This part carries the swivel bearing of a robot car's front caster. It stands inside a folded aluminium beam. The datum is the web's upper face, on the swivel axis.

Across the beam, the web is flat to ±11 mm. Bends of 2 mm inside radius then rise to flanges at ±13 mm. The fork comes up through an 8 mm hole, and its shoulder carries the inner ring of a shielded 686 bearing (6 × 13 × 5 mm) at z = 0.4. The inner ring is 8.2 mm outside. A 7 mm washer turns with it on top.

Two M4 screws come from below at (8, 8) and (−8, −8) mm and reach z = 4.4. The roller pushes up with 4 N, 7 mm off the axis, and back with 3 N at floor level, 22 mm below the web. We build 20,000 a year.

The load pushes the bearing upward, so the stop has to be above it. I press the bearing in from below against a lip 1.6 mm thick. The lip's 10.6 mm opening catches only the outer ring and leaves the inner ring and washer free to turn.

The part is moulded in ABS. The seat starts at 13.02 mm and tapers with its draft, so it grips the bearing by about 0.09 mm at the lip and needs no separate retainer. The wall round it is 1.7 mm.

Two ears, 9 mm wide, reach the screws on the diagonal. Their 5 mm holes take heat-set M4 inserts with 2 mm of wall, less at the web, because threads cut in ABS would wear. The tipping moment is about 3 × 22 + 4 × 7 = 94 N mm. It is worst across the line of the screws, where the base bears only 8.2 mm from that line. With the 4 N of lift, each screw then holds (94 / 8.2 + 4) / 2 = 8 N, a light load.

At the web the ears would run into the beam's bends, so they are cut back to 11 mm there and slope out to their full width over the first 0.9 mm. The insert holes reach 10.5 mm, so only 0.5 mm of wall is left beside them at the web. The full wall above carries the 8 N.

CAD program (build123d, mm):

```python
"""Caster base. Stands on the beam's web. The bearing is pressed in from below, against a lip on its outer ring.

The origin is the brief's datum, but x runs through both screws: a turn of 45 degrees about z brings them to (8, 8) and (-8, -8).
"""

from math import sqrt
from build123d import *

CUT, KEEP = Mode.SUBTRACT, Mode.INTERSECT
SIDES = (1, -1)
GRID = 16
SHEET = 2
INSERT_D = 5
INSERT_BOSS = 9
LEAD_IN = 0.3
BEAM_WIDE = 30
BEND_R = 2
BEARING = (6, 13, 5)
BEARING_LIFT = 0.4
CASTER_HIGH, CASTER_WALL, CASTER_EAR = 7, 1.7, GRID / sqrt(2)


def outline(points, radius=0, plane=Plane.XY):
    """A polygon on a plane; a third number rounds that corner alone."""
    if sum(a[0] * b[1] - a[1] * b[0] for a, b in zip(points, points[1:] + points[:1])) < 0:
        points = points[::-1]
    with BuildSketch(plane) as s:
        Polygon(*[p[:2] for p in points], align=None)
        for x, y, *own in points:
            if r := own[0] if own else radius:
                fillet(s.vertices().sort_by_distance((x, y, 0))[0], r)
    return s.sketch


def discs(z, d, points=((0, 0),), plane=Plane.XY):
    with BuildSketch(plane.offset(z)) as s:
        with Locations(*points):
            Circle(d / 2)
    return s.sketch


def lead_in(z, d, way=1, points=((0, 0),)):
    """The cone that eases a bore's mouth; the bore runs from z toward way."""
    with BuildPart() as p:
        extrude(discs(z, d + 2 * LEAD_IN, points), way * (LEAD_IN + 0.1), taper=45)
    return p.part


def mirrored(half):
    return half + [(-p[0], *p[1:]) for p in half[::-1]]


CASTER_HOLES, CASTER_TURN = [(s * CASTER_EAR, 0) for s in SIDES], 45  # two opposite small holes of the beam
SEAT_TOP, CASTER_FOOT = BEARING_LIFT + BEARING[2], 1.2

flat = BEAM_WIDE / 2 - BEND_R - SHEET
with BuildPart() as p:
    with BuildSketch():
        SlotCenterToCenter(2 * CASTER_EAR, INSERT_BOSS)
        Circle(BEARING[1] / 2 + CASTER_WALL)
    extrude(amount=CASTER_HIGH, taper=1)
    # the ears clear the beam's bends
    clear = mirrored([(flat, 0), (flat + BEND_R, CASTER_FOOT), (flat + BEND_R, CASTER_HIGH)])
    extrude(outline(clear, plane=Plane.YZ.rotated((0, 0, -CASTER_TURN))), BEAM_WIDE, both=True, mode=KEEP)
    extrude(discs(0, BEARING[1] + 0.02), SEAT_TOP, taper=0.6, mode=CUT)  # it grips by its draft, 0.09 at the lip
    extrude(discs(SEAT_TOP, BEARING[1] - 2.4), CASTER_HIGH - SEAT_TOP, mode=CUT)
    add(lead_in(0, BEARING[1]), mode=CUT)
    extrude(discs(0, INSERT_D, CASTER_HOLES), CASTER_HIGH, taper=0.55, mode=CUT)

result = p.part
```
